A toy quadcopter needs something light round the outside of each rotor to meet walls before the blades do. Take the rotor axis as origin, x outward and z = 0 at the seat on the pod. The pod offers a 4 mm spigot at x = 7.6, 3.2 mm high and bored for a 2 x 7 washer-head screw; a heel, 1.6 mm wide, level with the seat out to x = 13.2; and two 2.7 mm holes at x = -2, y = ±5.7, each in a 4.2 mm pad level with the seat. Round these the pod's top lies 0.5 mm below the seat, and outward it falls away to a rim of 15 mm radius at z = -7.

The propeller's column, 6.6 mm across, turns on the axis from z = 1.5 up. Its blades sweep a 70 mm radius, with their tips between z = 22 and 25 and their lowest point at z = 15.5, 27 mm out. The craft may be held by the outer edge, 2 N down, and a 10 N push inward there should not reach the blades. You may go out to 95 mm. Mass matters, and 400,000 are needed a year.

Knocks call for a plastic that bends and springs back, so the guard is moulded in PP. A hoop of 80 mm radius covers the outer 141°, leaving about 8.5 mm to the blade tips at its middle. Closing the ring would make it 2.6 times as long.

Three spokes carry it. They are up to 7.1 mm deep, and hollowed from below to side walls of about 1 mm at the widest line, which saves mass and keeps the moulding thin. At the root a fork with a 7.8 mm gap passes round the column. Its upright walls lean by 1°, or 0.08 mm over their 4.8 mm; without that draft they would drag in the mould.

Held by the hoop, the guard tips about the heel: 2 x (80 - 13.2)/(13.2 - 7.6) = 24 N on the screw. The spigot and two short pegs stop it turning.

The inward push sets the sections: 2.9 x 7.9 mm for the hoop and 5.4 x 7.1 mm for the spokes. With 2.5 x 6.9 and 4.7 x 6.2 mm, I estimate contact with the blades at 9 N on the hoop's middle and 7 N between spokes, short of the 10 N. The 15% more in width, depth and wall makes them 1.15^4 = 1.75 times as stiff, and the guard nearly a third heavier. The spokes' roots, held between the pod and the screw's washer, gain only width, so I count on 1.6 times in all. That puts contact at about 14 and 11 N, still to be tested.

Most of the hoop lies below the blades, so it wards off walls, not fingers.

CAD program (FreeCAD, mm):

```python
"""Guard."""

import math
import FreeCAD as App
import Part
from FreeCAD import Vector

DRAFT = 1
SHUT_DRAFT = 3  # on the pegs
GUARD_CLEAR_D = 2.3
SPIGOT_D, SPIGOT_H, SPIGOT_PLAY = 4, 3.2, 0.2  # the boss of the guard's screw rises into the guard
HEEL_R, HEEL_W = 13.2, 1.6  # a rib that carries the middle spoke at the pod's rim
GUARD_SCREW = 7.6  # outboard of the rotor axis
PEG_AT = (-2, 5.7)
PEG_D = 2.4
PEG_L = 1.8
GUARD_R, GUARD_ANGLE, GUARD_CORNER, HOOP_TAPER = 80, 70.5, 5.5, 14
DISH_START, DISH_SLOPE, DISH_CURL, DISH_POWER, DROOP = 1, 0.08, 15.5, 7, 0.1
SPOKE = (2.7, 3.8, 3.3, 0.92)  # half width, height above and below the dish, fullness
SPOKE_ROOT, MIDDLE_ROOT, SPOKE_TIP, SPOKE_END = (3, 3.4, 0.9, 0.92), (3, 3.8, 0.6, 0.92), (2.7, 3.6, 2.2, 0.92), (6.3, 2.3, 2.3, 0.65)  # the roots stay under the screw's washer
HOOP, HOOP_CORNER = (1.45, 4, 3.9, 0.6), (2.65, 3.7, 3, 0.7)
SPOKE_OFFSET, SPOKE_START, SPOKE_GROWS, MIDDLE_GROWS, SPOKE_TAPERS, SPOKE_FLARE = 2, 4.2, (8, 15), (13.5, 20), (45, 75), 7
CHANNEL_W, CHANNEL_TOP, CHANNEL_START, MIDDLE_CHANNEL_START, CHANNEL_END = 3.3, 2.5, 12, 17, 72  # under each spoke
FORK_R, FORK_GAP, FORK_BACK, FORK_H, FORK_EDGE, FORK_EYE_R = 7.4, 7.8, 4.8, 4.8, 0.8, 3.5
FORK_CORNER = 1


def lean(height, angle=DRAFT):
    return height * math.tan(math.radians(angle))


def phase(point):
    return math.atan2(point.imag, point.real)


def rect(radius, angle):
    return complex(radius * math.cos(angle), radius * math.sin(angle))


def post(d, z0, z1, x=0, y=0, draft=DRAFT):
    """A round boss or core pin, d across at z1 and wider toward z0."""
    height = abs(z1 - z0)
    base, way = Vector(x, y, z0), Vector(0, 0, z1 - z0)
    if draft:
        pin = Part.makeCone(d / 2 + lean(height, draft), d / 2, height, base, way)
    else:
        pin = Part.makeCylinder(d / 2, height, base, way)
    # The seam stays clear of the spokes' edges.
    return pin.rotated(base, Vector(0, 0, 1), 53)


def steps(a, b, count):
    return [a + (b - a) * k / count for k in range(count + 1)]


def dish(point):
    """The height of the guard's middle surface over x + y j: it rises to the hoop and droops outward."""
    return DISH_START + DISH_SLOPE * abs(point) + DISH_CURL * (abs(point) / GUARD_R) ** DISH_POWER - DROOP * point.real


def blend(a, b, share):
    share = min(max(share, 0), 1)
    return [u + (v - u) * share * share * (3 - 2 * share) for u, v in zip(a, b)]


def bar_section(point, across, size):
    """An upright section of a spoke or the hoop: four rounded quarters with draft from the dish, where it is widest."""
    half, above, below, full = size

    def spot(side, rise):
        at = point + across * side
        return Vector(at.real, at.imag, dish(at) + rise)

    edges = []
    for side, rise in ((1, above), (-1, above), (-1, -below), (1, -below)):
        quarter = [spot(side * half, 0), spot(side * (half - lean(abs(rise) * full, 2)), rise * full), spot(side * half * full, rise), spot(0, rise)]
        curve = Part.BezierCurve()
        curve.setPoles(quarter if side * rise > 0 else quarter[::-1])
        edges.append(curve.toShape())
    return Part.Wire(edges)


def bar(*runs):
    """One solid through runs of sections, each of which starts where the last one ends."""
    runs = [[bar_section(*row) for row in run] for run in runs]
    faces = [Part.Face(runs[0][0])]
    for run in runs:
        faces += Part.makeLoft(run, False, False, False, 8).Faces
    faces.append(Part.Face(runs[-1][-1]))
    skin = Part.makeCompound(faces)
    skin.sewShape()
    solid = Part.Solid(skin.Shells[0])
    if not solid.isValid():
        solid.fix(1e-7, 1e-7, 1e-3)
    return solid


def spoke_size(along, root=SPOKE_ROOT, grows=SPOKE_GROWS):
    """A spoke deepens as soon as it is clear of the pod, and tapers toward the hoop."""
    deep = blend(root, SPOKE, (along - grows[0]) / (grows[1] - grows[0]))
    return blend(deep, SPOKE_TIP, (along - SPOKE_TAPERS[0]) / (SPOKE_TAPERS[1] - SPOKE_TAPERS[0]))


SIDE_WAY = rect(1, phase(rect(GUARD_R, math.radians(GUARD_ANGLE)) - SPOKE_OFFSET))


def fork_outline(z):
    """The fork's outline at height z, drawn in by the draft."""
    inset = lean(z)
    corner, hollow = FORK_CORNER - inset, FORK_CORNER + inset
    back = FORK_CORNER - FORK_BACK
    outer, inner = FORK_R - FORK_CORNER, FORK_GAP / 2 + FORK_CORNER
    # The fillets between the fork and its eye touch both circles.
    reach, eye_reach = FORK_R + FORK_CORNER, FORK_EYE_R + FORK_CORNER
    x = (reach**2 - eye_reach**2 + GUARD_SCREW**2) / (2 * GUARD_SCREW)
    y = math.sqrt(reach**2 - x**2)
    a = math.degrees(math.atan2(y, x))
    b = math.degrees(math.atan2(y, GUARD_SCREW - x))

    arcs = []
    for cx, cy, radius, start, end in (
        (back, -outer, corner, 180, 270),
        (0, 0, FORK_R - inset, -90, -a),
        (x, -y, hollow, 180 - a, b),
        (GUARD_SCREW, 0, FORK_EYE_R - inset, b - 180, 180 - b),
        (x, y, hollow, -b, a - 180),
        (0, 0, FORK_R - inset, a, 90),
        (back, outer, corner, 90, 180),
        (back, inner, corner, 180, 270),
        (0, 0, FORK_GAP / 2 + inset, 90, -90),
        (back, -inner, corner, 90, 180),
    ):
        turns = [math.radians(turn) for turn in (start, (start + end) / 2, end)]
        arcs.append([Vector(cx + radius * math.cos(turn), cy + radius * math.sin(turn), z) for turn in turns])

    edges = []
    for arc, after in zip(arcs, arcs[1:] + arcs[:1]):
        edges.append(Part.Arc(*arc).toShape())
        if arc[2].distanceToPoint(after[0]) > 0.001:
            edges.append(Part.makeLine(arc[2], after[0]))
    return Part.Wire(edges)


def guard_body():
    # The outer spokes bend round into the hoop.
    aside = (SPOKE_OFFSET - 1j * SIDE_WAY * GUARD_CORNER) / SIDE_WAY
    straight = math.sqrt((GUARD_R - GUARD_CORNER) ** 2 - aside.imag**2) - aside.real
    centre = (aside + straight) * SIDE_WAY
    start, end = phase(1j * SIDE_WAY), phase(centre)
    spoke = [(SPOKE_OFFSET + SIDE_WAY * along, 1j * SIDE_WAY, spoke_size(along + 1)) for along in steps(SPOKE_START, straight, 22)]
    bend, hoop = [], []
    for turn in steps(start, end, 6):
        *size, inward = blend((*spoke_size(straight + 1), 0), (*HOOP_CORNER, HOOP_CORNER[0] - HOOP[0]), (turn - start) / (end - start))
        bend.append((centre + rect(GUARD_CORNER - inward, turn), rect(1, turn), size))
    for turn in steps(end, -end, 40):
        size = blend(HOOP_CORNER, HOOP, GUARD_R * (end - abs(turn)) / HOOP_TAPER)
        hoop.append((rect(GUARD_R - size[0] + HOOP[0], turn), rect(1, turn), size))
    back = [[(point.conjugate(), across.conjugate(), size) for point, across, size in run[::-1]] for run in (bend, spoke)]
    middle = [(complex(x), 1j, blend(spoke_size(x, MIDDLE_ROOT, MIDDLE_GROWS), SPOKE_END, (x - GUARD_R + SPOKE_FLARE) / SPOKE_FLARE)) for x in steps(GUARD_SCREW + 1.6, GUARD_R, 35)]

    # The fork lies round the propeller's column.
    fork = Part.makeLoft([fork_outline(0), fork_outline(FORK_H)], True, True)
    fork = fork.makeFillet(FORK_EDGE, [e for e in fork.Edges if e.CenterOfMass.z > FORK_H - 0.01])
    body = fork.multiFuse([post(PEG_D - 0.2, 0, -PEG_L, PEG_AT[0], side * PEG_AT[1], SHUT_DRAFT) for side in (1, -1)])
    body = body.fuse(bar(spoke, bend, hoop, *back).fuse(bar(middle)))
    # A flat under the middle spoke lies on the pod's heel.
    width = HEEL_W + 1.4
    body = body.fuse(Part.makeBox(HEEL_R + 0.3 - GUARD_SCREW, width, DISH_START, Vector(GUARD_SCREW, -width / 2, 0)))
    body = body.removeSplitter()
    return body.cut(post(GUARD_CLEAR_D, SPIGOT_H, FORK_H, GUARD_SCREW, draft=0))


def guard_cores():
    """The hollow under each spoke, and the socket for the pod's spigot."""
    def section(point, across):
        spots = [(point + across * half, rise) for half, rise in ((CHANNEL_W / 2 + lean(4), -4), (CHANNEL_W / 2, CHANNEL_TOP - 1), (0, CHANNEL_TOP))]
        a, b, top = (Vector(p.real, p.imag, dish(p) + rise) for p, rise in spots)
        d, c = (Vector(q.real, q.imag, dish(q) + rise) for q, rise in ((2 * point - p, rise) for p, rise in spots[:2]))
        roof = Part.BSplineCurve()
        roof.interpolate(Points=[b, top, c], InitialTangent=(b - a) * 0.6 + (top - b), FinalTangent=(d - c) * 0.6 + (c - top))
        return Part.Wire([Part.makeLine(a, b), roof.toShape(), Part.makeLine(c, d), Part.makeLine(d, a)])

    cores = []
    for start, way, first in ((0, 1, MIDDLE_CHANNEL_START), *((SPOKE_OFFSET, way, CHANNEL_START) for way in (SIDE_WAY, SIDE_WAY.conjugate()))):
        sections = [section(start + way * along, 1j * way) for along in steps(first, CHANNEL_END, 12)]
        cores.append(Part.makeLoft(sections, True, False, False, 8))
    cores.append(post(SPIGOT_D + SPIGOT_PLAY, -1, SPIGOT_H, GUARD_SCREW).fuse(post(SPIGOT_D, -0.1, 0.8, GUARD_SCREW, draft=30)))
    return cores


guard = guard_body()
for core in guard_cores():
    guard = guard.cut(core)

result = guard.removeSplitter()
Part.show(result)
```
